Grippers are swapped often on this small robot, and this part is what they are screwed to. It sits on the output of the last joint's reducer. Datum: the output's axis and face; angles from its pin hole.

- Output: 42 mm across; recess 16 mm wide, 4 mm deep; ten M3 threads on a 34 mm circle, the first at 18°; a 3 mm pin hole at radius 13, for a pin with a 2 mm shank.
- Fixed housing round it: 43 mm hole, reaching 4 mm above the datum.
- Tool face: 12 mm above the datum.
- Gripper: 20 mm spigot, up to 7 mm long; a 4 mm pin at 0° and nine M4 screws, ten equal places on a 46 mm circle.
- A 3 mm setting blade must drop into the rim at 54°.
- 90 N at the tool face, 16 N m about the axis.
- Fits must stay true and free of rust, uncoated.
- 200 a year.

Frequent tool changes on bare, close fits call for stainless steel. Grade 303 turns and taps easily, and the shape is mostly round.

The gripper's circle is wider than the hole in the housing, so the part is stepped. A neck 41 mm across rises 5 mm through the housing, then a disc 54 mm across and 7 mm thick carries the tool. The disc clears the housing by 1 mm. The M4 threads go right through it, so gripper screws may enter 7 mm and no more.

A 15.96 mm spigot centres the part on the output. Ten M3 screws sit in counterbores 6 mm deep, their heads 3 mm below the tool face. They stand at 18° between the M4 threads, which leaves over 3 mm of metal between the two rings.

A 2 mm reamed hole takes the clocking pin's shank. The tool's centre is a 20 mm bore, 8 mm deep, and its pin has a 4 mm reamed hole. A 3 mm slot in the rim takes the setting blade.

The part in build123d (millimetres):

```python
"""Tool flange."""

import math
from collections import namedtuple
from build123d import *

WRIST_TO_FLANGE = 70
FIT = 0.04  # off the diameter of pilots and spigots
LEAD_IN = 0.5
PITCH = {3: 0.5, 4: 0.7, 5: 0.8, 6: 1.0, 8: 1.25, 10: 1.5}
CLEAR = {3: 3.4, 4: 4.5, 5: 5.5, 6: 6.6, 10: 11}


def ring(pcd, count, start=0, about=(0, 0)):
    angles = [math.radians(start + 360 * k / count) for k in range(count)]
    return [(about[0] + pcd / 2 * math.cos(a), about[1] + pcd / 2 * math.sin(a)) for a in angles]


def polar(r, angle, about=(0, 0)):
    return ring(2 * r, 1, angle, about)[0]


def heading(a, b):
    return math.degrees(math.atan2(b[1] - a[1], b[0] - a[0]))


PIN_STEP = 1
CUP_FLANGE_H = 6
CUP_BODY_H = 20
CUP_OUT = 42
CUP_OUT_PCD = 34
CUP_OUT_BORE = 16
CUP_H = CUP_FLANGE_H + CUP_BODY_H + 3
CUP_DOWEL = 3
CUP_DOWEL_AT = [(13, 0)]
CUP_OUT_SCREWS = ring(CUP_OUT_PCD, 10, 18)
ZERO_SLOT = 3
ZERO_SLOT_DEPTH = 3
WRIST_FRONT_X = -29
FLANGE_D, FLANGE_T, FLANGE_BORE, FLANGE_BORE_H, FLANGE_PCD = 54, 7, 20, 8, 46
FLANGE_MARK = 54
Cut = namedtuple("Cut", "kind side level spots d depth")
SIDES = {"+x": (1, 0, 0), "-x": (-1, 0, 0), "+y": (0, 1, 0), "-y": (0, -1, 0), "+z": (0, 0, 1), "-z": (0, 0, -1)}
HIGH = (Align.CENTER, Align.CENTER, Align.MAX)
CUT = Mode.SUBTRACT


def point(side, level, spot=(0, 0)):
    u, v = spot
    return {"x": (level, u, v), "y": (u, level, v), "z": (u, v, level)}[side[-1]]


def frame(side, level, spot=(0, 0), toward=None):
    """A place on a face: z looks out of it, x toward the given way."""
    return Location(Plane(point(side, level, spot), x_dir=toward or SIDES["+y" if side[1] == "x" else "+x"], z_dir=SIDES[side]))


def plane(axis, level):
    return {"x": Plane.YZ.offset(level), "y": Plane.XZ.offset(-level), "z": Plane.XY.offset(level)}[axis]


def outline(corners, inset=0):
    """A polygon of (u, v, corner radius), its sides moved inward by inset."""
    spots = [Vector(u, v) for u, v, _ in corners]
    hand = math.copysign(1, sum(a.cross(b).Z for a, b in zip(spots, spots[1:] + spots[:1])))
    bends = []
    for before, here, after, (*_, r) in zip(spots[-1:] + spots, spots, spots[1:] + spots[:1], corners):
        a, b = (here - before).normalized(), (after - here).normalized()
        turn = math.atan2(a.cross(b).Z, a.dot(b))
        inner = (b - a).normalized()
        move = inset * math.copysign(1, turn * hand)
        here, r = here + inner * move / math.cos(turn / 2), r and max(r - move, 0.5)
        reach = r * math.tan(abs(turn) / 2)
        bends.append((here - a * reach, here + inner * (r / math.cos(turn / 2) - r), here + b * reach))
    edges = []
    for (start, middle, end), (following, *_) in zip(bends, bends[1:] + bends[:1]):
        if (end - start).length > 1e-6:
            edges.append(Edge.make_three_point_arc(start, middle, end))
        if (following - end).length > 1e-6:
            edges.append(Edge.make_line(end, following))
    face = Face(Wire(edges))
    return face if face.normal_at().Z > 0 else -face


def slots(spots, w, travel, angle=0):
    with BuildSketch(mode=Mode.PRIVATE) as sketch:
        with Locations(*spots):
            SlotCenterToCenter(travel, w, rotation=angle)
    return sketch.sketch


def slab(sketch, axis, start, end, taper=0, mode=Mode.ADD):
    """Extrudes a sketch along an axis from one level to another; with taper it narrows on the way."""
    way = Vector(SIDES["+" + axis]) * math.copysign(1, end - start)
    solids = extrude((plane(axis, start) * sketch).faces(), abs(end - start), dir=way, mode=Mode.PRIVATE).solids()
    if taper:
        neutral = Plane(point(axis, start), z_dir=way)
        solids = [s.draft([f for f in s.faces() if abs(f.normal_at().dot(way)) < 0.5], neutral, taper) for s in solids]
    add(solids, mode=mode)


def zero_slot(start, end):
    """From one spot to another, with round ends beyond them."""
    return slots([((start[0] + end[0]) / 2, (start[1] + end[1]) / 2)], ZERO_SLOT, math.dist(start, end), heading(start, end))


def turned(profile, mode=Mode.ADD):
    """Revolves a profile of (radius, z) about z."""
    return revolve(Plane.XZ * outline([(r, z, 0) for r, z in profile]), Axis.Z, mode=mode)


def tap_drill(d):
    return d - PITCH.get(d, 1.5)


def pilot_drill(cut):
    return tap_drill(cut.d) if cut.kind.startswith("tap") else cut.d - 0.2


def pilot_depth(cut):
    return cut.depth + (1 if cut.kind == "pin" else 2 * PITCH[cut.d])


def machine(cuts):
    """Holes, threads, blind reamed pin holes, counterbores and bores with their lead-ins."""
    for cut in cuts:
        over = {"tap": 0, "pin": 0, "seat": 0, "pocket": 0, "bore": 0}.get(cut.kind, 0.6)
        with Locations(*[frame(cut.side, cut.level, spot) for spot in cut.spots]):
            Cylinder(cut.d / 2, cut.depth + over, align=HIGH, mode=CUT)
            if cut.kind in ("tap", "pin"):
                Cylinder(pilot_drill(cut) / 2, pilot_depth(cut), align=HIGH, mode=CUT)
            if cut.kind == "bore":
                Cone(cut.d / 2 - 0.1, cut.d / 2 + LEAD_IN, LEAD_IN + 0.1, align=HIGH, mode=CUT)


def body_of(outside, inside=None):
    inside = inside or [(0, outside[0][1]), (0, outside[-1][1])]
    turned([(d / 2, z) for d, z in outside + inside[::-1]])


FLANGE_H, FLANGE_SINK = WRIST_TO_FLANGE + WRIST_FRONT_X - CUP_H, 6
FLANGE_PROFILE = (
    [(CUP_OUT_BORE - 1, -3), (CUP_OUT_BORE - FIT, -2.5), (CUP_OUT_BORE - FIT, 0), (CUP_OUT - 1, 0), (CUP_OUT - 1, FLANGE_H - FLANGE_T), (FLANGE_D, FLANGE_H - FLANGE_T), (FLANGE_D, FLANGE_H - 0.5), (FLANGE_D - 1, FLANGE_H)],
    [(8, -3), (8, FLANGE_H - FLANGE_BORE_H), (FLANGE_BORE, FLANGE_H - FLANGE_BORE_H), (FLANGE_BORE, FLANGE_H - LEAD_IN), (FLANGE_BORE + 1, FLANGE_H)],
)
FLANGE_CUTS = [
    Cut("seat", "+z", FLANGE_H, CUP_OUT_SCREWS, 6.5, FLANGE_SINK),
    Cut("drill", "+z", FLANGE_H - FLANGE_SINK, CUP_OUT_SCREWS, CLEAR[3], FLANGE_H - FLANGE_SINK),
    Cut("tap through", "+z", FLANGE_H, ring(FLANGE_PCD, 10)[1:], 4, FLANGE_T),
    Cut("ream", "+z", FLANGE_H, ring(FLANGE_PCD, 10)[:1], 4, FLANGE_T),
    Cut("ream", "+z", FLANGE_H, CUP_DOWEL_AT, CUP_DOWEL - PIN_STEP, FLANGE_H),
]


def flange_slot():
    return zero_slot(polar(FLANGE_D / 2 - ZERO_SLOT_DEPTH + ZERO_SLOT / 2, FLANGE_MARK), polar(FLANGE_D / 2 + 2, FLANGE_MARK))


with BuildPart() as flange:
    body_of(*FLANGE_PROFILE)
    slab(flange_slot(), "z", FLANGE_H, FLANGE_H - FLANGE_T, mode=CUT)
    machine(FLANGE_CUTS)

result = flange.part
```
